This tube is the long middle of a robot's forearm, between elbow and wrist.

- At each end it meets an aluminium end piece with a plug 79.3 mm in diameter and 30 mm long. The shoulders of the two plugs are 409.8 mm apart.
- The end pieces and the hose clamps on the tube are made for an outside diameter of 85 mm.
- Each plug has a radial hole for a 4 mm pin, 6 mm long, 15 mm from its shoulder. The two pins must lie on one line, because they set the angle between elbow and wrist.
- Bending reaches 300 N m, sideways, when the brake in the robot's base stops a swing and slips.
- A 98 N load, 626 mm from the elbow end, may sink by no more than 0.2 mm through the tube's own bending.
- Supply wires pass inside. The joints are permanent and splash-proof. 1,500 a year.

Stiffness sets the wall, since strength is easily had. With 3.2 mm of 6061-T6 the second moment of area is 689,000 mm⁴, and the 98 N load sinks by 0.16 mm. In the thinner ends, 300 N m gives 300,000 × 42.5 / 611,000 = 21 MPa.

The tube is turned from drawn stock. Each end is bored to 79.4 mm, 31 mm deep, which leaves a 2.8 mm wall and a 0.05 mm gap round the plug for adhesive. The extra millimetre of depth lets the shoulder seat before the plug bottoms. Over 30 mm of bond the bending gives only about 2 MPa of shear. A 0.5 mm lead-in keeps the mouth from scraping the glue off.

Both pin holes are drilled on one line at 3.98 mm, so each pin presses in, fixes the angle while the glue sets, and closes its own hole.

CAD program (CadQuery, mm):

```python
"""Forearm tube."""

import cadquery as cq

FOREARM = 572.3
JOINT_SIZES = dict(
    port=(86.7, 66, 54),  # joint axis to the port's face
    lip=(4, 3.5, 3),  # keyholed rim of a flange
    gap=(7, 5, 4),  # spanner gap under the flat ring
)
PRESS = 0.02
LEAD_IN = 0.5
RING_SEAT = 1


class Size:
    """One column of JOINT_SIZES, and the heights that follow from it."""

    def __init__(self, column):
        for key, values in JOINT_SIZES.items():
            setattr(self, key, values[column])
        self.nose = self.lip + self.gap


LARGE, MEDIUM, SMALL = Size(0), Size(1), Size(2)
UPPER_R, FORE_R, TUBE_WALL, SOCKET_WALL, PLUG_LONG, COLLAR = 54, 42.5, 3.2, 2.8, 30, 2.5
TUBE_PIN_D, TUBE_PIN_LONG, TUBE_PIN_AT = 4, 6, {UPPER_R: 0, FORE_R: 180}  # a solid pin, pressed into the wet glue, clocks each end, conducts and shuts its hole
TUBE_ENDS = {
    "Shoulder tube end": (LARGE, UPPER_R, 54, 18),
    "Elbow tube end": (MEDIUM, UPPER_R, 43, 9),
    "Counterpart tube end": (MEDIUM, FORE_R, 42.5, 16),
    "Wrist tube end": (SMALL, FORE_R, 32, 4),
}


def tube_start(name):
    """From the seam to where the tube begins."""
    s, _, _, flare = TUBE_ENDS[name]
    return s.nose + RING_SEAT + COLLAR + flare


FORE_SPAN = FOREARM - MEDIUM.port - SMALL.port
radius = FORE_R
long = FORE_SPAN - tube_start("Counterpart tube end") - tube_start("Wrist tube end")

socket, inner, deep = radius - SOCKET_WALL, radius - TUBE_WALL, PLUG_LONG + 1
pipe = (
    cq.Workplane("XZ")
    .polyline([
        (socket + LEAD_IN, 0), (radius, 0), (radius, long), (socket + LEAD_IN, long),
        (socket, long - LEAD_IN), (socket, long - deep), (inner, long - deep - 1),
        (inner, deep + 1), (socket, deep), (socket, LEAD_IN),
    ])
    .close()
    .revolve(360, (0, 0), (0, 1))
)
pins = (
    cq.Workplane("YZ", origin=(radius, 0, 0))
    .pushPoints([(0, PLUG_LONG / 2), (0, long - PLUG_LONG / 2)])
    .circle((TUBE_PIN_D - PRESS) / 2)
    .extrude(-TUBE_PIN_LONG)
    .rotate((0, 0, 0), (0, 0, 1), TUBE_PIN_AT[radius])
)

result = pipe.cut(pins)
```
